This half of a toy gear motor's housing carries the gears and half the motor; 2,000,000 a year are needed. Depths run from the joint plane, lengths from the output axis.

- Output journal: 5.5 mm, from depth 5.4 outward, 9 N.
- First gear, same axis: underside at 0.3, hub 4.8 × 1.5 mm below.
- Gear pin: 2 mm, 11 behind, foot at 7.6. Its 16.4 mm crown gear fills depths 1.95 to 4.45.
- Motor, axis in the joint plane: 20.1 mm round, 15.1 over flats, front 27 behind, front boss 6.1 mm.
- Elastic strap, 1.2 mm thick: slack on the motor, its 5 mm wide window ends 33.1 behind, and the leg must stretch 1.2 mm.
- Cover: 1.55 mm hexagon sockets 7.7 ahead, ±8.9; 1.75 mm round ones 24.2 behind, ±9.3; 2 mm tapping screws 23 behind, ±6.1, entering 5.8.
- Chassis: M3 screws 20.5 behind, ±8.75; M2.5 screw 13.5 ahead.

The volume and the many seats in one piece call for injection moulding. ABS holds size well and takes thread-forming screws. Everything draws square to the joint plane. A window in front of the strap's hook lets the core form the lip's underside, so the tool needs no slide.

The journal runs in a 5.65 mm hole; 9 N over 3.7 mm of land is 0.44 MPa. The bearing's boss runs on as a stand to depth 0.4, 0.1 below the first gear. The crown gear would cut through it, so the stand is open over 100° on that side. A separate tall boss grips the gear pin in a 1.97 mm socket and stops 0.1 short of the crown.

Four pegs of 1.6 mm meet the cover: tight in the hexagons at the nose, free in the round sockets. Pilot holes of 1.6 mm take the screws. Walls are 1.2 mm round the gears and 1 mm round the motor, and behind each of the four pegs a 1.6 mm hole cores the corner from outside and stops 1.2 mm short of the joint plane. Without theirs, the rear corners are solid ABS about 4.2 mm thick, which sinks and holds up the cooling. With them, the thickest spot there is about 2.9 mm, between the hole, the screw's pilot hole and the motor. It can still sink a little, but cooling time goes with the square of the thickness, so it takes about half as long.

The part in build123d (millimetres):

```python
"""Case base."""

from functools import cache
from math import cos, pi, radians, sin, tan
from build123d import *

HEIGHT = 22.5
HALF_WIDTH = 9.4
NOSE, REAR = 10.8, -26.2
NOSE_R, REAR_R, EDGE_R = 4.5, 0.8, 0.7
WALL, INSIDE_R, POST_BLEND_R = 1.2, 0.4, 0.7
DRAFT, PIN_DRAFT, SHUT_DRAFT = 1, 0.5, 3
LEAD_IN = 0.3
CENTRES = 11  # from the output axis back to the gear pin
SLEEVE_END, SLEEVE_D, SLEEVE_FLATS, SLEEVE_R = -37.8, 22.3, 17.4, 1.5
MOTOR_SEAT, MOTOR_SEAT_W, POCKET_FLOOR, MOTOR_PLAY = -27, 9, -26.3, 0.2
MOUNT_X, MOUNT_PITCH, MOUNT_D = -20.5, 17.5, 3.1  # TT chassis bracket: two M3 screws, which pass at the moulding's low limit too
MOUNT_BOSS_D = 5
TAB_L, TAB_W, TAB_T, TAB_R, TAB_ROOT_R = 5, 5, 3.2, 0.8, 0.5
TAB_HOLE_D, TAB_HOLE_X = 2.8, 13.5  # for an M2.5 screw
SCREW_X, SCREW_PITCH, SCREW_SEAT = -23, 12.2, 6.2
SCREW_BOSS_D = 4.2
PILOT_D = 1.6
NOSE_PEG = (7.7, 8.9)
REAR_PEG = (-24.2, 9.3)
PEG_D, PEG_H, PEG_POST_D = 1.6, 4, 3.4
HOOK_W, HOOK_TOP, HOOK_UNDER, HOOK_R = 4.2, 11.5, 10.6, 0.4
HOOK_FOOT, HOOK_CREST, HOOK_STEM, HOOK_TIP = -35.2, -33.2, -31.9, -30.7
HOOK_WINDOW_L, HOOK_WINDOW_W = 2.3, 4.6
PIN_BOSS_D = 4.4
BEARING_BOSS_D = 7.8
STAND_GAP_LEVEL, STAND_GAP_ARC = 5, 100  # where the first gear's stand opens to let the crown by
JOURNAL_D = 5.5
JOURNAL_PLAY = 0.15
AXLE_D = 2
PIN_FOOT = -7.6
PIN_PRESS = 0.03
END_FLOAT = 0.1
CROWN_LEVEL = -4.45
FIRST_LEVEL = -0.3
CAN_D = 20.1
CAN_FLATS = 15.1
CAN_R = 1
CAN_FRONT_R = 0.9
CAN_BOSS_D = 6.1
INNER_FACE = HALF_WIDTH - WALL
BEARING_D = JOURNAL_D + JOURNAL_PLAY
PIN_SOCKET_D = AXLE_D - PIN_PRESS
MOUNT_HOLES = [(MOUNT_X, side * MOUNT_PITCH / 2) for side in (1, -1)]
SCREWS = [(SCREW_X, side * SCREW_PITCH / 2) for side in (1, -1)]
NOSE_PEGS = [(NOSE_PEG[0], side * NOSE_PEG[1]) for side in (1, -1)]
REAR_PEGS = [(REAR_PEG[0], side * REAR_PEG[1]) for side in (1, -1)]
UP = (Align.CENTER, Align.CENTER, Align.MIN)
DOWN = (Align.CENTER, Align.CENTER, Align.MAX)


def slope(angle):
    return tan(radians(angle))


def polar(radius, angle):
    return radius * cos(angle), radius * sin(angle)


def drafted_r(d, length):
    """The radius that a core pin or peg of diameter d has left after that length."""
    return d / 2 - length * slope(PIN_DRAFT)


def rims(part, radius, level=None):
    """The full circles of that radius on a part, at one level if it is given."""
    circles = [e for e in part.edges().filter_by(GeomType.CIRCLE) if e.is_closed and abs(e.radius - radius) < 0.001]
    return [e for e in circles if level is None or abs(e.arc_center.Z - level) < 0.001]


def flatted(d, flats, corner_r=0):
    """A circle with two flats, which face along x."""
    with BuildSketch() as outline:
        Circle(d / 2)
        Rectangle(flats, d + 1, mode=Mode.INTERSECT)
        if corner_r:
            fillet([v for v in outline.vertices() if abs(v.X) > flats / 2 - 0.01], corner_r)
    return outline.sketch


def sector(radius, arc):
    """A slice of a circle, centred on +x."""
    with BuildSketch() as pie:
        with BuildLine():
            rim = CenterArc((0, 0), radius, -arc / 2, arc)
            Polyline(rim @ 0, (0, 0), rim @ 1)
        make_face()
    return pie.sketch


def case_outline(inset=0):
    with BuildSketch() as outline:
        with Locations(((NOSE + REAR) / 2, 0)):
            Rectangle(NOSE - REAR - 2 * inset, HEIGHT - 2 * inset)
        fillet(outline.vertices().group_by(Axis.X)[-1], NOSE_R - inset)
        if inset < REAR_R:
            fillet(outline.vertices().group_by(Axis.X)[0], REAR_R - inset)
    return outline.sketch


def across(x):
    """The plane across the body at x; its own x runs outward from the seam, and it faces the motor."""
    return Plane((x, 0, 0), x_dir=(0, 0, 1), z_dir=(-1, 0, 0))


@cache
def gear_room():
    """The hollow of a half, between the posts in its four corners."""
    with BuildPart() as room:
        with BuildSketch() as plan:
            add(case_outline(WALL))
            for side in (1, -1):
                with Locations((MOUNT_X, side * HEIGHT / 2)):
                    SlotCenterToCenter(HEIGHT - MOUNT_PITCH, MOUNT_BOSS_D, rotation=90, mode=Mode.SUBTRACT)
                with Locations((REAR, side * SCREW_PITCH / 2)):
                    SlotCenterToCenter(2 * (SCREW_X - REAR), SCREW_BOSS_D, mode=Mode.SUBTRACT)
                with Locations((REAR, side * HEIGHT / 2)):
                    Rectangle(2 * (MOUNT_X - REAR) - WALL, HEIGHT - SCREW_PITCH - WALL, mode=Mode.SUBTRACT)
                with Locations((NOSE_PEG[0], side * NOSE_PEG[1])):
                    SlotCenterPoint(polar(NOSE_R, side * pi / 4), (0, 0), PEG_POST_D, mode=Mode.SUBTRACT)
            offset(amount=-POST_BLEND_R)  # in and out again rounds every corner
            offset(amount=POST_BLEND_R)
        extrude(amount=INNER_FACE, taper=DRAFT)
        fillet(room.edges().group_by(Axis.Z)[-1], INSIDE_R)
    return room.part


@cache
def motor_pocket(reach=1):
    """The sleeve's bore with the lead-in at its mouth, and reach beyond it."""
    d, flats, mouth = CAN_D + MOTOR_PLAY, CAN_FLATS + MOTOR_PLAY, SLEEVE_END + LEAD_IN
    flare = flatted(d + 2 * LEAD_IN, flats + 2 * LEAD_IN, CAN_R + LEAD_IN)
    with BuildPart() as pocket:
        with BuildSketch(across(mouth)):
            add(flatted(d, flats, CAN_R))
        with BuildSketch(across(SLEEVE_END)):
            add(flare)
        loft()
        extrude(across(SLEEVE_END) * flare, reach)
        extrude(across(mouth) * flatted(d, flats, CAN_R), mouth - REAR)
        split(bisect_by=Plane((POCKET_FLOOR, 0, 0), z_dir=(-1, 0, -slope(PIN_DRAFT))))
        # the pad that the can's front seats on; with its draft, it touches where the front's rounding begins
        with BuildSketch():
            with Locations((MOTOR_SEAT + (CAN_FLATS / 2 - CAN_FRONT_R) * slope(PIN_DRAFT), 0)):
                Rectangle(2 * WALL, MOTOR_SEAT_W, align=(Align.MIN, Align.CENTER))
        extrude(amount=HALF_WIDTH, taper=-PIN_DRAFT, mode=Mode.SUBTRACT)
    return pocket.part


@cache
def hook_window():
    """The window in front of a hook: the core reaches through it to form the lip's underside."""
    with BuildPart() as window:
        with BuildSketch(Plane.XY.offset(HOOK_UNDER)):
            with Locations((HOOK_STEM + HOOK_WINDOW_L / 2, 0)):
                Rectangle(HOOK_WINDOW_L, HOOK_WINDOW_W)
        extrude(amount=CAN_FLATS / 2 - HOOK_UNDER, taper=-SHUT_DRAFT)
    return window.part


def case_half(room):
    """What base and cover share: tray, half sleeve, half tab, hook and mounting holes."""
    with BuildPart() as half:
        # tray
        extrude(case_outline(), HALF_WIDTH, taper=DRAFT)
        fillet(half.edges().group_by(Axis.Z)[-1], EDGE_R)
        # sleeve, with its end drafted
        with BuildPart() as sleeve:
            extrude(across(REAR + WALL / 2) * flatted(SLEEVE_D, SLEEVE_FLATS, SLEEVE_R), REAR + WALL - SLEEVE_END)
            split(bisect_by=Plane.XY)
            split(bisect_by=Plane((SLEEVE_END, 0, 0), z_dir=(1, 0, -slope(DRAFT))))
        # nose tab
        with BuildSketch() as tab:
            with Locations((NOSE + (TAB_L - WALL / 2) / 2, 0)):
                Rectangle(TAB_L + WALL / 2, TAB_W)
            fillet(tab.vertices().group_by(Axis.X)[-1], TAB_R)
        extrude(amount=TAB_T / 2, taper=DRAFT)
        on_nose = half.edges().filter_by_position(Axis.X, NOSE - WALL / 4, NOSE).filter_by_position(Axis.Z, TAB_T / 8, TAB_T / 2 + 0.01)
        fillet(on_nose, TAB_ROOT_R)
        with Locations((TAB_HOLE_X, 0)):
            Cylinder(TAB_HOLE_D / 2, TAB_T, mode=Mode.SUBTRACT)
        # hook: the strap is pulled up its ramp and over its lip, and springs back against the stem
        with BuildPart() as hook:
            with BuildSketch(Plane.XZ) as side_view:
                root = SLEEVE_FLATS / 2
                Polygon((HOOK_FOOT, root), (HOOK_TIP, root), (HOOK_TIP, HOOK_TOP), (HOOK_CREST, HOOK_TOP), align=None)
                fillet(side_view.vertices().group_by(Axis.Y)[-1], HOOK_R)
            extrude(amount=HOOK_W / 2, both=True)
            draft(hook.faces().filter_by(Axis.Y), Plane.XY.offset(root), SHUT_DRAFT)
        add(hook_window(), mode=Mode.SUBTRACT)
        # inside
        add(room, mode=Mode.SUBTRACT)
        add(motor_pocket(), mode=Mode.SUBTRACT)
        with BuildSketch(across(REAR + 2 * WALL)):
            Circle((CAN_BOSS_D + MOTOR_PLAY / 2) / 2)  # centres the motor's boss and lets its pinion through
        extrude(amount=4 * WALL, mode=Mode.SUBTRACT)
        # mounting holes, cored from both sides
        with BuildSketch(Plane.XY.offset(SCREW_SEAT)):
            with Locations(*MOUNT_HOLES):
                Circle(MOUNT_D / 2)
        extrude(amount=HALF_WIDTH, mode=Mode.SUBTRACT)
        with Locations(*MOUNT_HOLES):
            Cone(drafted_r(MOUNT_D, -SCREW_SEAT), MOUNT_D / 2, SCREW_SEAT, align=UP, mode=Mode.SUBTRACT)
    return half.part


@cache
def make_case_base():
    crown_seat, stand_top = END_FLOAT - CROWN_LEVEL, END_FLOAT - FIRST_LEVEL
    boss_foot_r = PIN_BOSS_D / 2 + (INNER_FACE - crown_seat) * slope(DRAFT)
    stand_foot_r = BEARING_BOSS_D / 2 + (INNER_FACE - stand_top) * slope(DRAFT)
    with BuildPart() as base:
        add(case_half(gear_room()))
        # the output journal's plain bearing; its boss runs on as a stand that carries the first gear, open toward the crown
        with Locations((0, 0, stand_top)):
            Cone(BEARING_BOSS_D / 2, stand_foot_r, INNER_FACE - stand_top, align=UP)
        fillet(rims(base, stand_foot_r, INNER_FACE), INSIDE_R)
        with BuildSketch(Plane.XY.offset(STAND_GAP_LEVEL)):
            add(sector(BEARING_D, STAND_GAP_ARC), rotation=180)
        extrude(amount=-STAND_GAP_LEVEL, taper=-DRAFT, mode=Mode.SUBTRACT)
        Cone(BEARING_D / 2 + STAND_GAP_LEVEL * slope(DRAFT), BEARING_D / 2, STAND_GAP_LEVEL, align=UP, mode=Mode.SUBTRACT)
        Cylinder(BEARING_D / 2, HALF_WIDTH, align=UP, mode=Mode.SUBTRACT)
        chamfer(rims(base, BEARING_D / 2, HALF_WIDTH), LEAD_IN)
        # tall boss that grips the gear pin and carries the crown
        with Locations((-CENTRES, 0, crown_seat)):
            Cone(PIN_BOSS_D / 2, boss_foot_r, INNER_FACE - crown_seat, align=UP)
            Cylinder(PIN_SOCKET_D / 2, -PIN_FOOT - crown_seat, align=UP, mode=Mode.SUBTRACT)
        fillet(rims(base, boss_foot_r, INNER_FACE), INSIDE_R)
        chamfer(rims(base, PIN_SOCKET_D / 2, crown_seat), LEAD_IN)
        # pilot holes of the case screws
        with Locations(*SCREWS):
            Cone(PILOT_D / 2, drafted_r(PILOT_D, INNER_FACE), INNER_FACE, align=UP, mode=Mode.SUBTRACT)
        chamfer(rims(base, PILOT_D / 2, 0), LEAD_IN)
        # four pegs locate the cover; the corners behind them are cored from outside, against sinking
        with Locations(*NOSE_PEGS, *REAR_PEGS):
            Cone(drafted_r(PEG_D, PEG_H), PEG_D / 2, PEG_H, align=DOWN)
        with Locations(*[(x, y, WALL) for x, y in NOSE_PEGS + REAR_PEGS]):
            Cone(drafted_r(PEG_D, INNER_FACE), PEG_D / 2, INNER_FACE, align=UP, mode=Mode.SUBTRACT)
        chamfer(rims(base, drafted_r(PEG_D, PEG_H), -PEG_H), LEAD_IN)
    return base.part


result = make_case_base()
```
